This part turns a piston's stroke into the travel of three gripper jaws, 120° apart, and joins them to the piston. Heights are from the gripper's rear face, with the jaws open.

Each jaw has a T-slot 9.3 mm wide and 2.88 deep, with a 3.2 throat and lips ending 5.5 from its floor. The lips are bevelled 0.5 mm at the throat, and a relief 4.2 wide runs down the middle of the floor. The floor leans 40° from the axis, runs outward toward the rear and passes radius 7.9 at height 39.5. The chamber is 16 mm across with arms 7.8 wide to radius 15; its floor is at 26 and its lid at 40. A 10 mm bearing runs from 21 to 25.7, with a lip seal behind it. The piston seats at 16 in a 10 mm pilot, and its M5 bolt enters 7.5 mm.

It moves 4.9 mm rearward to close. Thrust is 483 N forward and 435 N back, and one jammed jaw may take all of it. It is fitted from the front, past jaw noses waiting at radius 11.7. Grease only; 2,000 a year.

The jammed jaw sets the surface. A pull of 435 N on one 40° face gives 435 / sin 40° = 677 N, and the lips offer about 14 mm², so the key sees 48 MPa. A jam on opening makes it about 54 MPa. I choose 16MnCr5 with a 0.5 mm case at 60 HRC over a tough core.

Head and rod are one piece, so no joint sits between wedge and bearing. The blank is turned, milled to three arms and then to sloping T-keys, case-hardened and ground. The M5 thread is masked from the case, which would harden its 0.43 mm teeth right through. The rod is hard chromed for its seal.

Each key is 7 mm wide with a 2.8 mm head, which leaves 0.08 mm of play in the slot. The 2.8 mm neck clears the throat by 0.2 mm a side, and its roots have a 0.5 mm radius. The tips stop at radius 11.3 to pass the waiting jaws.

The head is 8 mm high, from 31.5 to 39.5. That leaves 0.5 mm under the lid and, closed, 0.6 mm above the floor. The rod is 9.92 mm across, with a small lead-in for the seal.

The model, in build123d:

```python
"""Cam. Wedge cam and piston rod in one. Origin: on the axis, under the head."""

from math import cos, radians, sin, tan
from build123d import *

JAW_ANGLES = (0, 120, 240)
JAW_OPEN_R = 32.4
JAW_L = 24.5
NOSE_R = JAW_OPEN_R - JAW_L
WEDGE_ANGLE = 40  # from the axis
KEY_W = 7
KEY_NECK_W, KEY_HEAD_H, KEY_H = 2.8, 2.8, 6
KEY_TIP_R = 11.3  # cut back to pass the nose of a waiting jaw
ROOT_R = 0.5  # at the roots of keys and rod
CAM_Z, CAM_H = 31.5, 8  # keys and jaws overlap by 5 mm or more along the slope at both ends of the stroke
CAM_HUB_D, CAM_FILLET = 14, 2.5
ROD_HOLE_D = 10
WALL_Z = 22.5  # front end of the bore
ROD_BOSS_Z = 17.7
PISTON_WELL_DEPTH = WALL_Z - ROD_BOSS_Z + 0.2
BOLT_D = 5
PILOT_DEPTH = PISTON_WELL_DEPTH + 1.5  # from the front stop face to the rod's seat
ROD_D, ROD_L = ROD_HOLE_D - 0.08, CAM_Z - WALL_Z + PILOT_DEPTH  # hard chrome and anodising leave 0.035 of play
ROD_LEAD_W, ROD_LEAD_L = 0.2, 0.5  # the rod enters its seal from the heel
ROD_THREAD_DEPTH = 9
ROD_RELIEF_D = 9.6  # round run-out for the grinding wheel; it stays above the bearing
PITCH = {2: 0.4, 4: 0.7, 5: 0.8}  # ISO metric coarse
DRILL_POINT = 140
RUN_OUT = 2  # pitches drilled past a blind thread
MOUTH = {2: 2.6, 4: 4.3, 5: 5.2}  # countersink of each thread
OUTWARD = (Align.MIN, Align.CENTER)


def point_length(d):
    """Length of a drill's cone."""
    return d / 2 / tan(radians(DRILL_POINT / 2))


def turned(*outline):
    """A solid of revolution about z, from (radius, height) corners."""
    with BuildPart(mode=Mode.PRIVATE) as solid:
        with BuildSketch(Plane.XZ):
            Polygon(*outline, align=None)
        revolve(axis=Axis.Z)
    return solid.part


def tapped_hole(d, depth):
    """A countersunk blind thread down from z = 0, with its tap drill."""
    core, drilled, mouth = d - PITCH[d], depth + RUN_OUT * PITCH[d], MOUTH[d]
    return turned((0, 0), (mouth / 2, 0), (d / 2, (d - mouth) / 2), (d / 2, -depth), (core / 2, -depth),
                  (core / 2, -drilled), (0, -drilled - point_length(core)))


def wedge_plane(radius, height):
    """The face on which a key pushes its jaw: z is its outward normal, and x runs down the slope."""
    lean = radians(WEDGE_ANGLE)
    return Plane((radius, 0, height), x_dir=(sin(lean), 0, -cos(lean)), z_dir=(cos(lean), 0, sin(lean)))


def across(wedge):
    """The plane of a key's section: y is the wedge's outward normal."""
    return Plane(wedge.origin, x_dir=wedge.y_dir, z_dir=wedge.x_dir)


CAM_WEDGE = wedge_plane(NOSE_R, CAM_H)

bolt_thread = tapped_hole(BOLT_D, ROD_THREAD_DEPTH)
with BuildPart() as cam:
    # Hub with three arms
    with BuildSketch() as star:
        Circle(CAM_HUB_D / 2)
        with PolarLocations(0, 3):
            Rectangle(KEY_TIP_R, KEY_W, align=OUTWARD)
        fillet(star.vertices().sort_by_distance((0, 0, 0))[:6], CAM_FILLET)
    extrude(amount=CAM_H)

    # Each arm is cut down to a sloping T-key
    reach = 2 * KEY_TIP_R
    for angle in JAW_ANGLES:
        with BuildSketch(Rot(0, 0, angle) * across(CAM_WEDGE).location) as waste:
            Rectangle(2 * reach, 2 * KEY_H)
            Rectangle(KEY_W, KEY_HEAD_H, align=(Align.CENTER, Align.MAX), mode=Mode.SUBTRACT)
            Rectangle(KEY_NECK_W, KEY_H, align=(Align.CENTER, Align.MAX), mode=Mode.SUBTRACT)
            fillet(waste.vertices().filter_by_position(Axis.X, -KEY_NECK_W, KEY_NECK_W), ROOT_R)
        extrude(amount=reach, both=True, mode=Mode.SUBTRACT)

    # Piston rod, ground and hard chromed
    with BuildSketch(Plane.XZ):
        Polygon((0, 0), (0, -ROD_L), (ROD_D / 2 - ROD_LEAD_W, -ROD_L), (ROD_D / 2, ROD_LEAD_L - ROD_L), (ROD_D / 2, -ROOT_R),
                (ROD_RELIEF_D / 2 + ROOT_R, 0), align=None)
        with Locations((ROD_RELIEF_D / 2 + ROOT_R, -ROOT_R)):
            Circle(ROOT_R, mode=Mode.SUBTRACT)
    revolve(axis=Axis.Z)
    with Locations((0, 0, -ROD_L)):
        add(bolt_thread, rotation=(180, 0, 0), mode=Mode.SUBTRACT)

result = cam.part
```
